All outside connections of a robot arm enter through one removable plate at the back of its base. Design that plate. Positions are (y, z) in mm, from the robot's centre plane and its foot face.

- The window behind it spans y 66 to 212, z 38 to 200. A foam seal, 2 mm thick when pressed, runs along its edge, from 6 mm inside to 5.5 mm outside.
- Tapped M6 holes in the box, which is of iron and earthed: y 54 and 224, at z 26, 119 and 212.
- Another plate ends at y 40; the box ends at y 249, z 7 and z 235.
- Main socket, 400 V, centred at (100, 116): body 35 by 111, four M4 screws at ±16, ±65 from its centre.
- Three signal sockets at (150, 176), (188, 176) and (150, 140), and an air fitting at (188, 140), all with M20 × 1.5 threads.
- Plugs are pulled by hand. IP54. 1,000 a year.

The plate has to stay flat on a soft seal and hold threads, so I use 4 mm S235 sheet. The M4 screws get more than five turns in it and the M20 × 1.5 fittings more than two and a half. No loose nuts are then needed behind the plate.

The outline is 190 by 206 mm with 6 mm corners, from y 44 to 234 and z 16 to 222. It leaves 4 mm to the neighbouring plate and carries the sheet 10 mm past each screw centre.

The laser cuts the outline, the socket's opening and six 6.6 mm clearance holes. The eight threaded holes are then drilled in a jig and tapped. All of these threads lie inside the window, so the foam seals round the whole group, and the six screws stay outside the foam. Deburring and powder coating finish the plate. The eight threads are plugged before coating, as the powder would clog them.

Coated all over, the plate would have no sure path to earth, though it carries a 400 V socket and hands touch it. So I have the outer face masked round the 6.6 mm hole at (224, 119), which leaves a bare ring 14 mm across. A toothed washer, 11 mm across, bites into it under that screw's head and joins the plate through the screw to the earthed box. I ask the box's designer to keep the thread there free of paint. A smear of grease keeps rust off the ring, and the washer must go back whenever the plate has been off.

The part in build123d (millimetres):

```python
"""Connector plate."""

import math
from collections import namedtuple
from build123d import *

CENTRE = [(0, 0)]
Facing = namedtuple("Facing", "name side level shape at cored", defaults=(CENTRE, 0))
Pocket = namedtuple("Pocket", "name side level depth shape at cored lead", defaults=(CENTRE, 0, 0))
Holes = namedtuple("Holes", "name side level depth d at kind through sink pitch frame", defaults=("drill", False, None, None, Location()))
Break = namedtuple("Break", "name side level shape at hollow", defaults=(CENTRE, False))  # a chamfer round a face, or round the mouth of a hollow in it


def ring(d, angles, at=(0, 0)):
    """Points on a bolt circle, at these angles or so many evenly spaced."""
    angles = [360 * k / angles for k in range(angles)] if isinstance(angles, int) else angles
    return tuple((at[0] + d / 2 * math.cos(math.radians(a)), at[1] + d / 2 * math.sin(math.radians(a))) for a in angles)


def grid(us, vs):
    return tuple((u, v) for u in us for v in vs)


def moved(points, at=(0, 0), turn=0):
    c, s = math.cos(math.radians(turn)), math.sin(math.radians(turn))
    return tuple((at[0] + p[0] * c - p[1] * s, at[1] + p[0] * s + p[1] * c, *p[2:]) for p in points)


def rect(u0, u1, v0, v1, r=0):
    return ((u0 + r, v0 + r, r), (u1 - r, v0 + r, r), (u1 - r, v1 - r, r), (u0 + r, v1 - r, r))


STOCK = 3
EDGE_BREAK = 0.5
CLEAR = {3: 3.4, 4: 4.5, 5: 5.5, 6: 6.6, 8: 9, 10: 11, 12: 13.5, 16: 17.5, 20: 22}
PLATE = 4
CONNECTOR_PLATE, CONNECTOR_SCREWS = rect(44, 234, 16, 222, 6), grid((54, 224), (26, 119, 212))
MAIN_SOCKET_AT, BASE_USER_AT, BASE_AIR_AT = (100, 116), grid((150, 188), (176,)) + ((150, 140),), (188, 140)
MAIN_SOCKET_CUT, MAIN_SOCKET_SCREWS = rect(-18, 18, -56, 56, 3), grid((-16, 16), (-65, 65))  # size 24B bulkhead housing


def way(side):
    return Vector(*(float(side[-1] == axis) for axis in "XYZ")) * (-1 if side[0] == "-" else 1)


def sign(side):
    return -1 if side[0] == "-" else 1


def spot(side, level, at=(0, 0)):
    return Vector({"X": (level, at[0], at[1]), "Y": (at[0], level, at[1]), "Z": (at[0], at[1], level)}[side[-1]])


def plane_at(side, level):
    """The sketch plane across that side's axis."""
    u, v = spot(side, 0, (1, 0)), spot(side, 0, (0, 1))
    return Plane(spot(side, level), u, u.cross(v))


def sketch(shape):
    """A circle of that diameter, or an outline of tangent lines and arcs."""
    with BuildSketch(mode=Mode.PRIVATE) as drawn:
        if isinstance(shape, (int, float)):
            Circle(shape / 2)
        else:
            runs = []
            for a, b in zip(shape, (*shape[1:], shape[0])):
                out = math.degrees(math.atan2(b[1] - a[1], b[0] - a[0]) - math.acos((a[2] - b[2]) / math.dist(a[:2], b[:2])))
                runs.append([Vector(ring(2 * c[2], [out], c)[0]) for c in (a, b)])
            with BuildLine():
                for (start, end), (following, _) in zip(runs, runs[1:] + runs[:1]):
                    Line(start, end)
                    if (following - end).length > 1e-6:
                        TangentArc(end, following, tangent=end - start)
            make_face()
    face = drawn.face()
    return face if face.normal_at().Z > 0 else -face


def slab(side, start, end, shape, at=CENTRE, edge=0, foot=0, draft=0):
    """A sketch extruded from one level to another at each place; edge rounds its far end and foot its near end."""
    with BuildPart(mode=Mode.PRIVATE) as part:
        face, along = plane_at(side, start) * sketch(shape), spot(side, end - start).normalized()
        extrude(face if face.normal_at().dot(along) > 0 else -face, abs(end - start), taper=draft)
        for radius, k in ((edge, -1), (foot, 0)):
            if radius:
                fillet(part.faces().sort_by(Axis((0, 0, 0), along))[k].edges(), radius)
    return [Pos(spot(side, 0, p)) * part.solid() for p in at]


def spun(side, contour, at=CENTRE):
    """A closed contour (diameter, level, and a corner radius if any) revolved about that side's axis at each place."""
    with BuildPart(mode=Mode.PRIVATE) as part:
        axis, radial = spot(side, 1), spot(side, 0, (0, -1))
        with BuildSketch(Plane((0, 0, 0), radial, radial.cross(axis))) as section:
            with BuildLine():
                Polyline([(p[0] / 2, p[1]) for p, q in zip(contour, [*contour[1:], contour[0]]) if p[:2] != q[:2]], close=True)
            make_face()
            for d, level, radius in (p for p in contour if len(p) > 2):
                fillet(section.vertices().sort_by_distance((d / 2, level, 0))[0], radius)
        revolve(axis=Axis((0, 0, 0), axis))
    return [Pos(spot(side, 0, p)) * part.solid() for p in at]


def cut(solids):
    add(solids, mode=Mode.SUBTRACT)


def burr(edge):
    """What a chamfer takes off that edge, at each of its places."""
    under, out = edge.level - sign(edge.side) * 2 * EDGE_BREAK, (-2 if edge.hollow else 2) * EDGE_BREAK
    if not isinstance(edge.shape, tuple):
        return spun(edge.side, [(edge.shape - out, edge.level), (edge.shape + out, edge.level), (edge.shape + out, under)], edge.at)
    square = slab(edge.side, under, edge.level, edge.shape)[0]
    with BuildPart(mode=Mode.PRIVATE) as broken:
        add(square)
        chamfer(broken.faces().sort_by(Axis((0, 0, 0), way(edge.side)))[-1].edges(), EDGE_BREAK)
    return [Pos(spot(edge.side, 0, p)) * (square - broken.solid()) for p in edge.at]


def machine(features):
    """Cuts faces, pockets, holes and chamfers, in the order given."""
    for f in features:
        down = lambda depth: f.level - sign(f.side) * depth
        if isinstance(f, Facing):
            cut(slab(f.side, f.level, down(-STOCK - 1), f.shape, f.at))
        elif isinstance(f, Holes):
            mouth = [(f.sink[0], f.level), (f.sink[0], down(f.sink[1])), (f.d, down(f.sink[1]))] if f.sink else [(f.d, f.level)]
            cut([f.frame * hole for hole in spun(f.side, [(0, f.level), *mouth, (f.d, down(f.depth)), (0, down(f.depth))], f.at)])
        elif isinstance(f, Break):
            cut(burr(f))
        elif isinstance(f, Pocket) and f.lead:
            cut(spun(f.side, [(0, f.level), (f.shape + 2 * f.lead, f.level), (f.shape, down(f.lead)), (f.shape, down(f.depth)), (0, down(f.depth))], f.at))
        else:
            cut(slab(f.side, f.level, down(f.depth), f.shape, f.at))


CONNECTOR_PLATE_CUTS = [
    Holes("main socket", "-X", -PLATE, PLATE, 4, moved(MAIN_SOCKET_SCREWS, MAIN_SOCKET_AT), "tap", True),
    Holes("user socket", "-X", -PLATE, PLATE, 20, BASE_USER_AT, "tap", True, pitch=1.5),
    Holes("air port", "-X", -PLATE, PLATE, 20, [BASE_AIR_AT], "tap", True, pitch=1.5)]

with BuildPart() as plate:
    add(slab("X", -PLATE, 0, CONNECTOR_PLATE))
    cut(slab("X", -PLATE, 0, MAIN_SOCKET_CUT, [MAIN_SOCKET_AT]))
    cut(slab("X", -PLATE, 0, CLEAR[6], CONNECTOR_SCREWS))  # round the one at (224, 119), the outer face is masked to 14 mm for the earthing washer
    machine(CONNECTOR_PLATE_CUTS)

result = plate.part
```
